- One of two equal pieces that together hold an upright spray mast beside a post. Two such pairs, 442 mm apart in height, carry the mast; forty pieces a year.
- Mast: square aluminium tube, 20 mm, wall 2, with a 6.5 mm cross hole at each pair's mid-height. It must always go back at the same height.
- Post: round steel pipe, 28 mm, 120 mm from the mast, centre to centre.
- Load: mast and spray heads, 4 kg, shaken at up to 4 g. Twigs push the mast round the post with up to 10 N m per pair.
- A hose slot in the mast starts 21 mm above a pair's mid-height and must stay free.
- Fitters have one hex key; rain and spray all year.

A square seat, a round seat and a locating peg in one small piece would take several set-ups to mill, so I print it in PA12 powder. Both halves are the same print, one turned round.

The half is 36 mm high, 18 each way from the middle, which keeps it under the hose slot. A 6 mm peg enters the mast's cross hole and sets the mast's height in the pair. Opening the pair frees both tubes, so with this peg alone the mast could go back at any height on the smooth post. I therefore ask the post's designer for a split clamp ring on the post, one to a mast, with its top against the flat underside of the lower pair, 18 mm below mid-height. The post itself stays plain. The ring is printed in PA12, 24 mm high, with 28 mm bore, 38 mm outside and a 2 mm slit. Its two ears, each 8 mm thick, reach 30 mm from the post's axis and point away from the mast, clear of the lower spray head. An M4 × 20 cap screw, 24 mm from that axis, draws them shut, with its nut in a pocket 3.5 mm deep, so the key for the pairs turns it too. When the mast first stands at its height, the ring is pushed up against the closed lower pair and tightened. It stays there when the mast comes off; the lower pair then goes back down onto it, and the peg's 0.5 mm of play is all that the height can change. At 1 kN in its screw the ring holds at least 2 × 0.2 × 1,000 = 400 N, and the mast with its spray heads weighs 40 N. The screw pulls 7 mm outside the ears' roots and bends them with 1,000 × 7 / (24 × 8² / 6) = 27 MPa; printed PA12 breaks at about 48. Its screw needs a second tightening like the others, with the pair above it closed. The ring must be on the post before the mast is first fitted. The program below draws the half alone, and without the ring the mast can still go back at any height. The halves stay 1 mm apart, so that the screws squeeze mast and post and not each other.

Eight M4 screws close a pair, four round each tube. Hexagon pockets 3.5 mm deep take either a screw head or a nut, so one key is enough. At about 1 kN a screw, the post's four hold 0.2 × 4,000 × 0.028 = 22 N m against the 10 asked. Nylon creeps, so they need a second tightening.

The shaken weight, 160 N at 120 mm over two pairs, gives under 2 MPa in the arms.

CAD program (FreeCAD, mm):

```python
"""Link half."""

import FreeCAD as App
import Part
from FreeCAD import Vector
import math

CLEAR = {2.5: 2.9, 3: 3.4, 4: 4.5, 5: 5.5, 6: 6.6, 8: 9}
PIPE_D = 28
MAST = 20
MAST_WALL = 2
MAST_OUT = 120
LINK_H = 36
LINK_W = 30
LINK_NOSE = 22
LINK_GAP = 1
LINK_POCKET = 3.5
LINK_PEG = 6
LINK_SCREWS = [(y, z) for y in (-15.5, 15.5, MAST_OUT - 24, MAST_OUT + 24) for z in (-9, 9)]
X = Vector(1, 0, 0)


def block(x0, x1, y0, y1, z0, z1):
    return Part.makeBox(x1 - x0, y1 - y0, z1 - z0, Vector(x0, y0, z0))


def hexagon(x, y, z, flat, depth):
    r = flat / math.cos(math.pi / 6)
    angles = [math.radians(30 + 60 * i) for i in range(7)]
    points = [Vector(x, y + r * math.cos(a), z + r * math.sin(a)) for a in angles[:6]]
    return Part.Face(Part.makePolygon(points + points[:1])).extrude(X * depth)


def make_link_half():
    """Two of these clamp the mast, at the origin, to the corner post."""
    link = block(0, LINK_W / 2, -LINK_NOSE, MAST_OUT + 31, -LINK_H / 2, LINK_H / 2)
    corners = [e for e in link.Edges
               if abs(e.CenterOfMass.x - LINK_W / 2) < 1e-6 and abs(e.CenterOfMass.z) < 1e-6]
    link = link.makeFillet(2, corners)

    post = Vector(0, MAST_OUT, -LINK_H / 2)
    link = link.fuse(Part.makeCylinder(PIPE_D / 2 + 4, LINK_H, post)).removeSplitter()
    link = link.cut(Part.makeCylinder(PIPE_D / 2, LINK_H, post))
    link = link.cut(block(-MAST / 2, MAST / 2, -MAST / 2, MAST / 2, -LINK_H, LINK_H))
    link = link.cut(block(-PIPE_D, LINK_GAP / 2, -MAST, 2 * MAST_OUT, -LINK_H, LINK_H))

    # sets the mast's height in the pair; the lower pair's needs a clamp ring on the post, not drawn here
    link = link.fuse(Part.makeCylinder(LINK_PEG / 2, MAST_WALL, Vector(MAST / 2, 0, 0), -X))

    for y, z in LINK_SCREWS:
        link = link.cut(Part.makeCylinder(CLEAR[4] / 2, LINK_W, Vector(0, y, z), X))
        # takes a head or a nut
        link = link.cut(hexagon(LINK_W / 2 - LINK_POCKET, y, z, 3.75, 2 * LINK_POCKET))
    return link.removeSplitter()


result = make_link_half()
Part.show(result)
```
